The motor shaft in a robot's wrist joint is held endwise by one ball bearing, and this part keeps that bearing in its plate.
- Bearing: 15 × 24 × 5 mm. The outer ring is 18.1 mm inside; the inner ring, up to 17.9 mm across, turns with the shaft and must not be touched.
- Plate: the bearing stands 0.1 mm proud of the floor of a recess 36.6 mm across. Three M2 threads, 4.6 mm deep, lie on a 29 mm circle at 30°, 150° and 270°.
- Motor windings begin 4 mm in front of the bearing's face, and the screw heads are 2 mm high.
- Thrust: 60 N, either way.
- Yearly need: 6,000.

Clamping only the outer ring, in very little height, is a job for a flat washer with three holes. It is blanked from C45 sheet in a compound die, holes included, then tumbled and blackened.

A thickness of 1.2 mm plus the 2 mm heads leaves 0.8 mm to the windings. The 19.9 mm bore laps the outer ring by about 2 mm all round and stays 1 mm clear of the inner ring. Because the bearing stands 0.1 mm proud, the screws press the part onto the bearing before it can reach the plate.

The outside is 36 mm, which drops into the recess and leaves 2.3 mm of metal beyond the 2.4 mm screw holes. Each screw carries only 20 N of the thrust.

The part in build123d (millimetres):

```python
"""Small bearing retainer."""

from build123d import *

CLEAR = {2: 2.4, 2.5: 2.9, 3: 3.4, 4: 4.5, 8: 9}
RIM_DEPTH = 5  # of the rim that centres a flange
CAM_GAP = 1.7
RING_LAP = 0.5  # of the sliding ring on the housing's nose; pushed right back, it leaves the whole seam open for the spanner
LIP_GAP, LIP, LIP_STEP = 0.1, 0.8, 0.3  # a flange's lip: clear of the rim, its thickness, and the step that centres the sliding ring
SPANNER_LANE = 5
RING_TRACK = RIM_DEPTH + LIP_GAP + LIP  # from the coupling face
HEAD_SEAT = RING_TRACK + LIP_STEP  # the washers' tops
NOSE = LIP_STEP + SPANNER_LANE + RING_LAP  # of a housing: as long as the sliding ring
RETAINER = 1.2
LINING = 0.5  # on each face of the brake wheel
BRAKE_SHIM = 0.5
PIN_GAP = 0.6
SOLENOID_DROP = 2.5  # of its bosses under the others
SPACER_ANGLES = (30, 150, 270)
ENCODER_BOARD = 1
BOARD_GAP = 8


class Module:
    """The sizes that follow from those of a module."""

    def __init__(m):
        m.mouth = -m.front - NOSE
        m.face = m.mouth - SPANNER_LANE - HEAD_SEAT  # the output flange's face
        m.keyhole_plate = HEAD_SEAT - m.washer
        m.ring_r = m.band_r + 1.4  # outside of the sliding ring and of the lip that it runs on
        m.side = Plane((m.branch - RIM_DEPTH, 0, 0), x_dir=(0, 0, 1), z_dir=(1, 0, 0)).location  # the branch's face
        m.gear_front = m.face + m.flange_centre
        m.gear_back = m.gear_front + m.gear_length
        m.register_r = m.spline_r - 1  # the bore of the hat's brim
        m.cam_z = m.gear_front + CAM_GAP
        m.rib_front = m.gear_back + m.web
        m.seal_z = m.gear_back + 1
        m.spring_z = m.seal_z + m.seal_width + 0.5
        m.front_bearing = m.spring_z + m.wave_spring
        m.deck = m.rib_back + m.bearing_width + m.web  # top of the rear plate's bosses
        m.hub_top = m.rib_back + m.bearing_width + 2
        m.retainer_screw_r, m.retainer_r = m.bearing_r + 2.5, m.bearing_r + 6
        m.solenoid_z = m.deck - SOLENOID_DROP
        m.pin_z = m.solenoid_z + m.solenoid[2] / 2
        m.star_z = m.pin_z - m.star_thickness / 2
        m.guide_r = m.star_r + PIN_GAP
        m.lining_r = m.star_root - 1
        m.pressure_z = m.star_z + m.star_thickness + LINING
        m.shim_z = m.pressure_z + m.pressure_plate + m.brake_spring
        m.clip_z = m.shim_z + BRAKE_SHIM
        m.encoder_z = m.deck + m.spacer
        m.code_top = m.encoder_z - 1.5
        m.shaft_end = m.code_top - 4.5
        m.board_z = m.encoder_z + ENCODER_BOARD + BOARD_GAP
        m.post_top = m.deck + m.post
        m.plug_r = m.lead_r + 2.5  # of the motor's and the brake's plug
        m.rib_angles = [(k + 0.5) * 360 / m.ribs for k in range(m.ribs)]


class Small(Module):
    name = "Small"
    r, nose_r, branch_r, blend = 38.5, 37.8, 37.5, 4
    front, branch, bevel = 42, 48.5, 0
    step_z, arch, arch_lift = -43, 16.5, 5
    rim_z, cap_top, cap_r, cap_wall, cap_edge, cap_draft = 33, 61, 37.6, 2, 1.5, 1.5
    band_r, spigot_r, flange_centre = 36.4, 35.5, 8
    washer_d, washer = 6, 0.6
    bolt, bolt_r, bolt_length, bolt_thread, keyhole, twist = 3, 31, 12, 8, 6.8, 10
    bolt_angles = face_angles = (30, 60, 90, 120, 150, 210, 240, 270, 300, 330)
    boss = (5.4, 6.4)
    face_rings, face_rib, face_depth, face_turn, pocket_corner, window = (12, 25), 1.8, 18, 0, 1.2, 13
    # Strain-wave unit, hat type, size 14
    gear_r, spline_r, cup_r, gear_length, tooth_width, ratio = 35, 25, 18, 23.5, 6, 101
    gear_screw_r, gear_screw_length, flange_screw_r, flange_screw_length = 32, 25, 22, 10
    flange_screw_angles = (15, 75, 105, 165, 195, 255, 285, 345)
    ribs, rib_width, rib_back, wall, web = 8, 6, 14, 3.6, 3
    stator_r, rotor_r, stack, end_turns = 28.5, 15, (-10, 5), 5
    shaft_r, shaft_bore, cam_seat_r, rotor_seat_r = 7.5, 11, 7, 8.5
    bearing, bearing_r, bearing_split, bearing_width, wave_spring, waves = "6802", 12, 8.95, 5, 1, 3
    seal_r, seal_width, clip_groove, clip = 10.5, 3, 7.15, 1  # circlip groove to DIN 471
    tube_r, tube_bore_r, hub_r, hub_screw_r, grommet_bore = 5, 3.5, 13.5, 10.2, 3.6
    star_r, star_root, star_thickness, star_teeth = 15.5, 12.5, 1.5, 4
    # 38 N on two linings of friction 0.3 to 0.4: the wheel slips at 0.22 to 0.29 N m. The joint holds 22 N m or more against 8.5 of weight,
    # and, driven back through a gear of 70%, takes 42 at most, under the gear's limit of 70
    brake_spring, brake_strip, brake_preload, brake_washer_r, shim_r = 0.9, 0.2, 0.5, 10.5, 10.5
    pressure_plate, tail_flat = 0.8, 0.6
    # At full speed a gap is open for 3.5 ms; 0.26 N brings the pin onto a square flank in that time, and its spring has 0.6
    solenoid, solenoid_r, pin_d, stroke = (12, 11, 9), 20, 3, 2.5
    guide, guide_bush_d = (3.5, 10), 5
    code_r, spacer_r, spacer, post, post_r, board_r = (11.5, 18), 22.5, 16, 32, 31.5, 34
    motor_code, output_code = (32, 1.28, "inner"), (16, 1.5, "inner")
    post_angles, plate_screw_angles = (60, 180, 300), (22.5, 157.5, 202.5, 337.5)
    lead_r, lead_window, encoder_plug, socket_x, socket_y = 22.5, (12, 7.6), 325, 17, 3.9


SMALL = Small()


def circle_of(r, angles, z=0, down=False):
    """Places round the z axis; with down, their own z points the other way."""
    return [Rot(0, 0, a) * Pos(r, 0, z) * Rot(180 * down, 0, 0) for a in angles]


def retainer_screws(m, z):
    return circle_of(m.retainer_screw_r, SPACER_ANGLES, z, down=True)


def retainer_bore(m):
    return 2 * m.bearing_split + 2


m = SMALL

with BuildPart() as piece:
    with BuildSketch():
        Circle(m.retainer_r)
        Circle(retainer_bore(m) / 2, mode=Mode.SUBTRACT)
    extrude(amount=RETAINER)
    with Locations(*retainer_screws(m, 0)):
        Hole(CLEAR[2] / 2)

result = piece.part
```
